Design the repeating link of a finger chain that lies on the back of a patient's finger and curls it. Take the rear hinge pin as datum, x forward, z up. Pins are 1.5 by 12 mm, 14 mm apart. A steel strip, 7 by 0.3, runs through every link at z 6 and is pushed or pulled with 80 N; at the most bend it needs R 38. Each hinge goes from straight to 25° and must stop there by itself. The chain starts on a root whose tongue is 6 wide, runs on the pin, reaches 6.5 past it and 3.3 above it; the root's front face is 2.25 behind the pin. It ends in a tip piece with a pocket 6.6 wide, whose ears grip the pin. A spring plate 0.3 thick, with a tab 9.6 wide and 6.5 long and a free end 8 wide that reaches 2.9 past the link's front face, must roof the strip at each joint. Indoor use, wiped clean. We need 1,250 a year.

The link has to carry the root's tongue at its front and the tip's pocket at its rear, so that any number can be chained. It is 12 mm wide, the pin's length, and runs from 2 mm below the pins to 7.5 above. Sintered PA12 makes the crossing pockets without a tool, and the pin holes are drilled afterwards: 1.45 mm in the ears, to grip, and 1.6 in the tongue, to run. The strip's 80 N comes back through the pin, 80 / (6 x 1.5) = 9 MPa on the tongue, which nylon takes.

The tongue's nose meets the roof of the next link's pocket at 25°, so the stop needs no extra piece. The strip's groove is 7.6 by 0.8 mm, and its floor falls away both ways on R 38, to keep the strip from being bent over a corner. The floor's crown lies at x 7, midway between the pins, and its rear fall is 9 mm long. With the crown at x 4.75, near the middle of the link's body, the floor's rear edge would at 25° stand 1 mm above the arc that comes from the link behind, and a pulled strip would be bent over that edge. From x 7 the edge comes down to z 4.3, lies within 0.02 mm of the arc, and leaves 0.7 mm over the pocket. The tip piece's designer is asked for the same crown at x 7 and the same 9 mm fall at its rear; with a crown at x 4.75 its edge would stand 0.5 mm above this link's arc. A window 8.5 mm wide opens over each joint, with a 0.5 mm slot in the link's front end for the roof plate's tab.

The part in FreeCAD (millimetres):

```python
"""Link."""

import math
import FreeCAD as App
import Part
from FreeCAD import Vector

PITCH, LINK_W, LINK_TOP, KNUCKLE = 14, 12, 7.5, 2
SEAM = 2.25  # from a hinge pin back to the front face of the link behind; 0.25 stays open between the two when the finger is straight
LINK_EDGE, PLAY, LEAD_IN, TONGUE_W = 0.6, 0.3, 0.3, 6
WINDOW_L, WINDOW_W = 6.4, 8.5
SIDE_SLOT_L, SIDE_SLOT_H, SIDE_SLOT_DEEP, EAR_SLIT = 8, 2.4, 1.6, (0.5, 0.4)  # the slit runs from the slot to the underside, before the ear
ARCH_X, ARCH_H = (3, 8.5), 1.4  # hollow in the underside
PIN_TIGHT = 1.45
PIN_FREE = 1.6
HINGE_STOP, NOSE_L, POCKET_ROOF = 25, 6.5, 3.6  # at this bend the nose on a tongue meets the roof of its pocket in the next link
STRIP_W = 7
STRIP_GROOVE_W, STRIP_FLOOR, STRIP_ROOF, STRIP_R = STRIP_W + 2 * PLAY, 5.4, 6.2, 38  # its groove, crowned to the strip's radius at the hinges' stops
GUARD_TAB, GUARD_TIGHT, GUARD_SLOT = (6.5, 9.6), 0.1, 0.5  # a guard plate roofs the strip in each window; its tab is pressed into the link behind, and is too wide to pass the link before
Y = Vector(0, 1, 0)


def block(x, y, z, at=Vector(0, 0, 0)):
    """A box between limits; a single number is a size about 0."""
    x, y, z = (sorted(v) if isinstance(v, tuple) else (-v / 2, v / 2) for v in (x, y, z))
    return Part.makeBox(x[1] - x[0], y[1] - y[0], z[1] - z[0], Vector(x[0], y[0], z[0]) + at)


def rod(start, along, d, length):
    """A cylinder from start along a direction."""
    return Part.makeCylinder(d / 2, length, Vector(*start), along)


def prism(wire, width, y=0):
    """A profile drawn in the XZ plane, extruded to a width about y."""
    return Part.Face(wire).translated(Vector(0, y - width / 2, 0)).extrude(Vector(0, width, 0))


def side_slot(x, z):
    """The outline of a side slot about a point."""
    r = SIDE_SLOT_H / 2
    a = SIDE_SLOT_L / 2 - r
    return Part.Wire([
        Part.LineSegment(Vector(x - a, 0, z - r), Vector(x + a, 0, z - r)).toShape(),
        Part.Arc(Vector(x + a, 0, z - r), Vector(x + a + r, 0, z), Vector(x + a, 0, z + r)).toShape(),
        Part.LineSegment(Vector(x + a, 0, z + r), Vector(x - a, 0, z + r)).toShape(),
        Part.Arc(Vector(x - a, 0, z + r), Vector(x - a - r, 0, z), Vector(x - a, 0, z - r)).toShape(),
    ])


def link_body(end):
    """A link from its ears to its front face, with its side slots, its hollow, the pocket for a tongue and half a window."""
    slot_z = (LINK_TOP - KNUCKLE) / 2
    body = block((-KNUCKLE, end), LINK_W, (-KNUCKLE, LINK_TOP))
    heel = Vector(-KNUCKLE, 0, -KNUCKLE)
    body = body.makeFillet(KNUCKLE, [e for e in body.Edges if (e.CenterOfMass - heel).Length < 0.01])
    body = body.makeFillet(LINK_EDGE, [
        e for e in body.Edges
        if e.CenterOfMass.z > LINK_TOP - 0.01 and abs(e.CenterOfMass.y) > LINK_W / 2 - 0.01
    ])
    arch = block(ARCH_X, LINK_W, (-KNUCKLE - ARCH_H, -KNUCKLE + ARCH_H))
    arch = arch.makeFillet(1, [e for e in arch.Edges if abs(e.CenterOfMass.y) < 0.01])
    body = body.cut(arch)
    for y in (-LINK_W / 2, LINK_W / 2):
        body = body.cut(prism(side_slot(PITCH / 2 - SEAM, slot_z), 2 * SIDE_SLOT_DEEP, y))
        body = body.cut(block(EAR_SLIT[0], 2 * EAR_SLIT[1], (-KNUCKLE, slot_z), Vector(KNUCKLE - PLAY, y, 0)))
    body = body.cut(block((-KNUCKLE, NOSE_L + PLAY), TONGUE_W + 2 * PLAY, (-KNUCKLE, POCKET_ROOF)))
    body = body.cut(block((-KNUCKLE, WINDOW_L / 2 - SEAM), WINDOW_W, (STRIP_FLOOR, LINK_TOP)))
    return body.cut(rod((0, -LINK_W / 2, 0), Y, PIN_TIGHT, LINK_W))


def strip_way(crown):
    """The strip's groove; from x = crown its floor falls away both ways on an arc, to ease the strip's bend."""
    length = PITCH / 2 + KNUCKLE + PLAY
    drop = STRIP_R - math.sqrt(STRIP_R**2 - length**2)
    back = Vector(crown - length, 0, STRIP_FLOOR - drop)
    front = Vector(crown + length, 0, STRIP_FLOOR - drop)
    floor = Part.Arc(back, Vector(crown, 0, STRIP_FLOOR), front).toShape()
    rest = Part.makePolygon([front, Vector(front.x, 0, STRIP_ROOF), Vector(back.x, 0, STRIP_ROOF), back])
    return prism(Part.Wire([floor] + rest.Edges), STRIP_GROOVE_W)


def add_tongue(body, x):
    """The tongue that carries the next link on its pin at x, with the nose that stops it; over it half a window, and the guard plate's seat."""
    top, stop = POCKET_ROOF - PLAY, math.radians(HINGE_STOP)
    shoulder, nose = (POCKET_ROOF - top * math.cos(stop)) / math.sin(stop), (POCKET_ROOF - NOSE_L * math.sin(stop)) / math.cos(stop)
    points = [(-SEAM, -KNUCKLE), (KNUCKLE, -KNUCKLE), (NOSE_L, ARCH_H - KNUCKLE), (NOSE_L, nose), (shoulder, top), (-SEAM, top), (-SEAM, -KNUCKLE)]
    eye = prism(Part.makePolygon([Vector(x + px, 0, pz) for px, pz in points]), TONGUE_W)
    eye = eye.makeChamfer(LEAD_IN, [
        e for e in eye.Edges
        if e.CenterOfMass.x > x + NOSE_L - 0.01 and abs(e.CenterOfMass.y) > TONGUE_W / 2 - 0.01
    ])
    body = body.fuse(eye).removeSplitter()
    body = body.cut(rod((x, -TONGUE_W / 2, 0), Y, PIN_FREE, TONGUE_W))
    body = body.cut(block((x - SEAM - WINDOW_L / 2, x), WINDOW_W, (STRIP_ROOF, LINK_TOP)))
    return body.cut(block((x - SEAM - GUARD_TAB[0], x), GUARD_TAB[1] - GUARD_TIGHT, (STRIP_ROOF, STRIP_ROOF + GUARD_SLOT)))


link = link_body(PITCH - SEAM)
link = link.cut(strip_way(PITCH / 2))  # crowned midway between the pins, so that at the stops the floors of two links lie on one arc
link = add_tongue(link, PITCH)

result = link.removeSplitter()
Part.show(result)
```
